- Closes the rod end of a small double-acting air cylinder and guides its rod.
- Rod: 3.97 mm, ground stainless, 18 mm stroke at about 25 mm/s. Air: 0.5 MPa, 0.7 at most, clean and dry.
- Depths count from the cylinder's nose face. The seat is 13.3 mm across and 4.5 mm deep; its first 0.8 mm is a cone, 13.9 mm across at the face, that leads the seal in. Behind it the bore is 12.8 mm across to a depth of 6.2 mm, then narrows to 12 mm.
- The front air hole, 0.8 mm, opens at a depth of 5.35 mm and must stay open.
- The piston comes as near as 7 mm.
- A cover plate with a 5.4 mm hole lies on the nose face and keeps this part in.
- Seals are stock O-rings of 1 mm cord, 4 mm and 11.5 mm inside.
- It must come out for new seals. Three a year.

Guide and seal carrier can be one turned piece if the metal is a good bearing for a steel rod. Phosphor bronze is, and it needs no separate bush.

The body is 13.26 mm across and fills the 4.5 mm deep seat, so the cover plate holds it flush. A neck of 11 mm carries on to 6.5 mm. It lengthens the guide, stops 0.5 mm short of the piston, and leaves a 0.9 mm ring of space in which the air reaches the cylinder from its side hole.

The 4 mm bore is reamed. One groove in its middle holds the rod's O-ring at 12% squeeze and leaves a guide land of about 2.4 mm on each side. The outer groove, 11.7 mm across and centred 2.5 mm from the front face, squeezes its ring by 20%, because nothing slides there. Both grooves are 1.4 mm wide. Edges have 0.15 mm chamfers. At 0.7 MPa the air pushes the gland against its cover with about 0.7 × 126 = 88 N.

The part in build123d (millimetres):

```python
"""Gland 12.

The origin is on the rod's axis at half the gland's length. The front face, flush with the cylinder's nose face,
is z = 3.25, and depths count down from there. Of the sizes in PALM only the bore shapes this part.
"""

from build123d import *

ROOT_LENGTH = 60
HALF_WIDTH = 13.5
ROOT_LEAN, ROOT_SWING = 45, 90
STOP_GAP = 0.1
MITRE_X, MITRE_RUN = HALF_WIDTH + STOP_GAP, 7
EDGE_CHAMFER = 0.15
ROOT_SCREW_X = 34.5
PALM_PAD_X = 36
RUNNING_PLAY = 0.03
GLAND_LENGTH = 6.5
GLAND_PLAY = 0.04
GLAND_BODY, GLAND_STEP, GLAND_NECK_STEP, GLAND_RING_DEPTH = 4.5, 0.65, 0.5, 2.5  # the front port's air passes round the neck
ROD_D = 4
GLAND_CORD = 1
GLAND_GROOVE_W = 1.4
SLIDING_SQUEEZE, STATIC_SQUEEZE = 0.12, 0.2  # of the cord
HIGH = (Align.CENTER, Align.CENTER, Align.MAX)


def end_rims(part, radius):
    """The two outermost circular edges of that radius."""
    rims = part.edges().filter_by(GeomType.CIRCLE).filter_by(lambda edge: abs(edge.radius - radius) < 1e-6).sort_by(Axis.Z)
    return [rims[0], rims[-1]]


ROOT_NOTCH = ((-MITRE_X, -HALF_WIDTH), (MITRE_RUN - MITRE_X, MITRE_RUN - HALF_WIDTH))
PALM = dict(name="Palm", length=ROOT_LENGTH, lean=ROOT_LEAN, swing=ROOT_SWING, screw_x=ROOT_SCREW_X, pad_x=PALM_PAD_X, notch=ROOT_NOTCH, bore=12, stroke=19)


def gland_seat(link):
    return link["bore"] + 2 * GLAND_STEP


ROD_GROOVE_D = ROD_D - RUNNING_PLAY + 2 * GLAND_CORD * (1 - SLIDING_SQUEEZE)


def gland_groove(link):
    return gland_seat(link) - 2 * GLAND_CORD * (1 - STATIC_SQUEEZE)


def gland_neck(link):
    return link["bore"] - 2 * GLAND_NECK_STEP


link = PALM

radius, face = (gland_seat(link) - GLAND_PLAY) / 2, GLAND_LENGTH / 2
with BuildPart() as part:
    Cylinder(gland_neck(link) / 2, GLAND_LENGTH)
    with Locations((0, 0, face)):
        Cylinder(radius, GLAND_BODY, align=HIGH)
    chamfer([*end_rims(part, radius), end_rims(part, gland_neck(link) / 2)[0]], EDGE_CHAMFER)
    with Locations((0, 0, face - GLAND_RING_DEPTH)):
        Cylinder(link["bore"], GLAND_GROOVE_W, mode=Mode.SUBTRACT)
        Cylinder(gland_groove(link) / 2, GLAND_GROOVE_W)
    Hole(ROD_D / 2)
    chamfer(end_rims(part, ROD_D / 2), EDGE_CHAMFER)
    Cylinder(ROD_GROOVE_D / 2, GLAND_GROOVE_W, mode=Mode.SUBTRACT)

result = part.part
```
